The rim of a folding mesh antenna has 24 equal sides. Each needs a member that folds with the pack, then springs straight and pushes the rim's corners apart. Positions are along the side, from the pivot at either end.

- Pivots 470 mm apart; the fittings' bodies reach 5 mm from each.
- Each fitting has a tongue crowned to a 13 mm radius across the side, with M3 threads at 9 and 15.5 mm. The crown faces away from the antenna's axis, and stands 1.18 mm outside the line between the pivots. A clamp presses the member onto it.
- Between the fittings it runs inside a cloth sleeve, 19 by 7 mm inside.
- Open, it carries 15 N of thrust between the pivots without buckling.
- It must fold flat by hand, with no hinge, and recover after ten foldings. Vacuum.
- 48 a year.

Steel tape with a curved section is stiff when straight, and once it buckles it folds flat, so one strip is hinge, spring and strut together. It is laser-cut from stainless spring strip and rolled across its width to the tongues' 13 mm radius.

The arc decides the thrust. At 0.12 mm thick and 88 degrees the section has 2.9 mm⁴, and buckles at π² × 190,000 × 2.9 / 470² = 25 N. That holds for thrust through the section's centre, which lies 1.3 mm under the crown's outer face; on the tongues, the line between the pivots runs there. An arc of 70 degrees would give only 8 N.

Flattening strains the steel by 0.12 / 26 = 0.46 % across the strip, and the fold, which settles at about the same 13 mm radius, strains it as much lengthways. Together they stress it to as much as 190,000 × 0.0046 / (1 − 0.3) = 1,250 MPa. Full-hard 301 strip yields at about 965 MPa and would take a set, so the strip must be of a spring-hard temper, with a tensile strength of 1,700 MPa or more. Ten foldings are to be tested. The section is 18.2 by 3.8 mm and slides into the sleeve. The strip is 459 mm long, so its ends stop just short of the fittings' bodies. Two 3.2 mm holes at each end take the screws.

The part in CadQuery (millimetres):

```python
"""Rim spring."""

import math
import cadquery as cq


def sin(degrees):
    return math.sin(math.radians(degrees))


def cos(degrees):
    return math.cos(math.radians(degrees))


def polar(radius, degrees):
    return radius * cos(degrees), radius * sin(degrees)


RIBS = 24
RIM_R = 1800
BAY = 360 / RIBS
TAPE_T, TAPE_R, TAPE_ARC, TAPE_HOLE = 0.12, 13, 88, 3.2  # the tape spring in a rim band: thickness, radius and angle of its section
CLAMP_FROM = 5.3
RIM_SCREWS = (9, 15.5)
RIM_CHORD = 2 * RIM_R * sin(BAY / 2)
TAPE_L = RIM_CHORD - 2 * CLAMP_FROM
TAPE_HOLES = [(side * (RIM_CHORD / 2 - s), 0) for side in (1, -1) for s in RIM_SCREWS]


def make_rim_spring():
    """A tape spring, along x, clamped to a swivel at each end. The origin is the middle of its length, on the crown's outer face; z points away from the antenna's axis. It folds flat in the pack and snaps straight; the 24 then make a hoop that stretches the mesh
    with 15 N, and would buckle at 25."""
    start, end = 90 - TAPE_ARC / 2, 90 + TAPE_ARC / 2
    tape = (
        cq.Workplane("YZ", origin=(0, 0, -TAPE_R - TAPE_T))
        .moveTo(*polar(TAPE_R, start))
        .lineTo(*polar(TAPE_R + TAPE_T, start))
        .threePointArc((0, TAPE_R + TAPE_T), polar(TAPE_R + TAPE_T, end))
        .lineTo(*polar(TAPE_R, end))
        .threePointArc((0, TAPE_R), polar(TAPE_R, start))
        .close()
        .extrude(TAPE_L / 2, both=True)
    )
    holes = cq.Workplane("XY").pushPoints(TAPE_HOLES).circle(TAPE_HOLE / 2).extrude(-1)
    return tape.cut(holes)


result = make_rim_spring()
```
